Upright carrier for batteries and electronics inside a robot's base. Datum: ground under the centre, x right, y back, z up.
- Stands on the chassis at z 56, M4 threads at (−35, ±20) and (−35, ±76).
- Right side, face at x −12: two battery docks at y ±48, each on M4 screws 16 to either side, at z 106 and 150. With its pack each weighs 0.7 kg, and students pull the packs upward by hand.
- The docks' contact tails end flush with the docks' backs at z 65, 12 to each side of a dock's middle. From each a 2.6 mm lead needs a way through to the board.
- Left side: a circuit board on 8 mm M3 standoffs at y ±80, z 94 and 174.
- Three 2.6 mm leads cross over the top. Two of 1.7 and one of 2.6 pass the front edge. None may hang loose.
- Underside of the deck's ring: z 204.
- Made four times a year.

Docks and board share one wall, back to back, which keeps the leads between them short. It is 8 thick, so the M4 inserts for the docks fit in its full depth, and 184 wide to take the board's standoffs. The top edge is at z 182.

I print it in PETG, lying on the dock face. That face comes out flat, and the wall bends along its layers when someone tugs at a pack. A foot 32 deep and 6 thick reaches left to the chassis screws, and three gussets 36 high stiffen the corner.

A slot 36 by 11 behind each dock lets both its leads through. The clips are part of the outline, so they cost no extra pieces: one on the top edge, two on the front edge. Their necks are 0.4 narrower than a lead, which snaps in and stays. The top clip ends at z 194, clear of the ring.

The part in CadQuery (millimetres):

```python
"""Bulkhead. Upright wall between the packs and the board."""

import cadquery as cq

RIB_T = 4
RIB_TOP = 56
BULKHEAD_X, BULKHEAD_T, BULKHEAD_W, BULKHEAD_TOP = -12, 8, 184, 182  # X: the face that carries the docks
BULKHEAD_FOOT = (32, 6)
CLIP_OUT, CLIP_PLAY, SWITCH_CLIP_Z, SENSOR_CLIP_Z = 6, 0.4, 136, 166  # clips for the leads, on its top and front edges
TOP_CLIP_Z, FRONT_CLIP_Y = BULKHEAD_TOP + CLIP_OUT, -BULKHEAD_W / 2 - CLIP_OUT
BULKHEAD_SCREWS = [(BULKHEAD_X - 23, y) for y in (-76, -20, 20, 76)]
PACK_Y = 48
PACK_Z = 72
DOCK_SCREWS = [(y, z) for y in (-16, 16) for z in (34, 78)]    # from the pack's lower end
BLADE_Y = 12
LEAD_Z = -7
BOARD_Z = 134
BOARD_HOLES = (160, 80)
WIRE_D = 2.6
SWITCH_WIRE_D = 1.7
CLEAR = {3: 3.4, 4: 4.5, 5: 5.5}


def insert_r(thread):
    """Radius of the hole that the stock heat-set inserts ask for."""
    return (thread + 1) / 2


def mirrored(x, y):
    """A point and its mirror images in both axes, which are y and z on this wall."""
    return [(x, y), (-x, y), (-x, -y), (x, -y)]


BOARD_SCREWS = mirrored(BOARD_HOLES[0] / 2, BOARD_HOLES[1] / 2)
DOCK_HOLES = [(s * PACK_Y + y, PACK_Z + z) for s in (-1, 1) for y, z in DOCK_SCREWS]

back, toe = BULKHEAD_X - BULKHEAD_T, BULKHEAD_X - BULKHEAD_FOOT[0]
face = cq.Workplane("YZ", origin=(back, 0, 0))
wall = (
    face.moveTo(0, (RIB_TOP + BULKHEAD_TOP) / 2)
    .rect(BULKHEAD_W, BULKHEAD_TOP - RIB_TOP)
    .extrude(BULKHEAD_T)
    .edges("|X and >Z")
    .fillet(6)
)

# Clips whose necks are narrower than a wire
for y, z, along, wire, count in (
    (0, TOP_CLIP_Z, (0, 1, 0), WIRE_D, 3),
    (FRONT_CLIP_Y, SWITCH_CLIP_Z, (0, 0, 1), SWITCH_WIRE_D, 2),
    (FRONT_CLIP_Y, SENSOR_CLIP_Z, (0, 0, 1), WIRE_D, 1),
):
    place = cq.Plane(origin=(back, y, z), xDir=along, normal=(1, 0, 0))
    clip = (
        cq.Workplane(place)
        .rect(count * wire + 9, 2 * CLIP_OUT)
        .slot2D(count * (wire + CLIP_PLAY) + CLIP_PLAY, wire + CLIP_PLAY)
        .extrude(BULKHEAD_T)
    )
    neck = (
        cq.Workplane(place)
        .moveTo(0, CLIP_OUT / 2)
        .rect(wire - CLIP_PLAY, CLIP_OUT)
        .extrude(BULKHEAD_T)
    )
    wall = wall.union(clip.cut(neck))

# Ways for the packs' leads, and holes for the inserts
wall = (
    wall.copyWorkplane(face)
    .pushPoints([(-PACK_Y, PACK_Z + LEAD_Z + 3), (PACK_Y, PACK_Z + LEAD_Z + 3)])
    .slot2D(2 * BLADE_Y + 12, 11)
    .cutBlind(BULKHEAD_T)
    .copyWorkplane(face)
    .pushPoints(DOCK_HOLES)
    .circle(insert_r(4))
    .cutBlind(BULKHEAD_T)
    .copyWorkplane(face)
    .pushPoints([(y, BOARD_Z + z) for y, z in BOARD_SCREWS])
    .circle(insert_r(3))
    .cutBlind(BULKHEAD_T)
)

foot = cq.Workplane("XY", origin=(toe, 0, RIB_TOP)).box(
    BULKHEAD_FOOT[0], BULKHEAD_W, BULKHEAD_FOOT[1], centered=(False, True, False)
)
wall = wall.union(foot)
for y in (-88, 0, 88):
    gusset = (
        cq.Workplane("XZ", origin=(0, y, 0))
        .polyline([(back, RIB_TOP), (back, RIB_TOP + 36), (toe, RIB_TOP + BULKHEAD_FOOT[1]), (toe, RIB_TOP)])
        .close()
        .extrude(RIB_T / 2, both=True)
    )
    wall = wall.union(gusset)

screws = (
    cq.Workplane("XY", origin=(0, 0, RIB_TOP))
    .pushPoints(BULKHEAD_SCREWS)
    .circle(CLEAR[4] / 2)
    .extrude(BULKHEAD_FOOT[1])
)

result = wall.cut(screws)
```
